Behind the rubber seal of a grease gun's follower, this part backs the seal, takes the spring's push and ends the follower's travel. Datum: the seal's rear face; distances run rearward.

- Seal: 3 mm thick, heel 46 mm across, with a 5.6 mm hole round each rivet. A steel plate lies in front of it; this part must set the gap to that plate at 3.0 mm.
- Rivets: two of 3 mm, 13.5 mm either side of the axis, with heads 5.5 mm across bearing on this part.
- Spring: 37.4 mm outside, 2.2 mm wire, 29 to 109 N, solid at about 40.7 mm. It must stay central.
- Full travel: the end cap's flat face is then at 42.8 mm and the spring's seat at 44.3 mm. This part must land before the spring is solid.
- It slides on a 7.94 mm rod, and inside a 51.8 mm cartridge or a 54.75 mm barrel.
- Grease, −10 to +50 °C; 50,000 a year.

The spring has to be stowed inside the part at full travel, so the part is a cup. With a 2.5 mm floor and a rim at 42.8 mm, it lands with the spring 41.8 mm long, about 1 mm before solid.

Acetal slides well on steel and stands grease. One injection moulding makes cup, hub, ribs and spacers together.

The face is 49.5 mm across and backs the seal 1.75 mm past its heel. The wall, 2.2 mm thick, opens to 51 mm at the rim. That is the mould's draft, and it still passes the cartridge with 0.4 mm all round.

Six ribs centre the spring's end, 0.9 mm clear of it at the floor, and lean back from there into the wall. They thin from 1.4 to 0.8 mm, for draft and to avoid sink marks. A 16 mm hub with an 8.3 mm bore guides the cup on the rod. Two 6 mm spacers reach 3 mm forward through the seal, so the rivets clamp on plastic and cannot crush the rubber.

The part in CadQuery (millimetres):

```python
"""Rear support. A cup that backs the seal, seats the spring and lands on the cap at full travel. Two spacers reach through the seal and bear the rivets."""

import cadquery as cq

CAP_X = 274
CAP_T = 1.21
CAP_L = 18.5
ROD_HOLE = 8.3
CROSS_PIN_X = 12
CROSS_PIN_D = 3
TRAVEL = 225  # the follower's full travel, which ends with the seal clear of a cartridge
PLATE_T = 1.21
SMALL_RIVET_HOLE = 3.2
RIVET_PITCH = 27
CATCH_H = 5.8
SEAL_T = 3
SUPPORT_D, SUPPORT_T, SKIRT_D, SKIRT_T, HUB_D, HUB_L, SPACER_D = 49.5, 2.5, 51, 2.2, 12.5, 16, 6  # backs the seal past its heel, and enters a cartridge's 51.8 bore
GUIDES, GUIDE_D, GUIDE_L, GUIDE_T, GUIDE_TIP_T = 6, 39.2, 28, 1.4, 0.8  # ribs in the cup centre the follower spring
CATCH_X = CROSS_PIN_X + CROSS_PIN_D / 2
PLATE_X = CATCH_X + CATCH_H
SEAL_X = PLATE_X + PLATE_T
SUPPORT_X = SEAL_X + SEAL_T
FLOOR_X = CAP_X + CAP_L - CAP_T
SKIRT_L = FLOOR_X - SUPPORT_X - TRAVEL


def turned(*points):
    """The solid of an (r, z) outline about z."""
    return cq.Workplane("XZ").polyline(points).close().revolve(360, (0, 0), (0, 1))


base, mouth, hub = SUPPORT_D / 2, SKIRT_D / 2, HUB_D / 2
root, foot, tip = base - SKIRT_T / 2, GUIDE_D / 2, mouth - SKIRT_T
guide = (
    cq.Workplane("XY", origin=(0, 0, SUPPORT_T))
    .moveTo((foot + root) / 2, 0)
    .rect(root - foot, GUIDE_T)
    .workplane(offset=GUIDE_L)
    .moveTo((tip + root) / 2, 0)
    .rect(root - tip, GUIDE_TIP_T)
    .loft()
)

support = (
    turned((ROD_HOLE / 2, 0), (base, 0), (mouth, SKIRT_L), (mouth - SKIRT_T, SKIRT_L), (base - SKIRT_T, SUPPORT_T),
           (hub + 0.3, SUPPORT_T), (hub, HUB_L), (ROD_HOLE / 2 + 0.2, HUB_L))
    .edges("%CIRCLE")
    .filter(lambda e: abs(e.Center().z - SUPPORT_T) < 0.01)
    .fillet(0.5)
)
for i in range(GUIDES):
    support = support.union(guide.rotate((0, 0, 0), (0, 0, 1), i * 360 / GUIDES))

rivets = cq.Workplane("XY", origin=(0, 0, -SEAL_T)).rarray(RIVET_PITCH, 1, 2, 1)
support = support.union(rivets.circle(SPACER_D / 2).extrude(SEAL_T))
support = support.cut(rivets.circle(SMALL_RIVET_HOLE / 2).extrude(SEAL_T + SUPPORT_T))

result = support
```
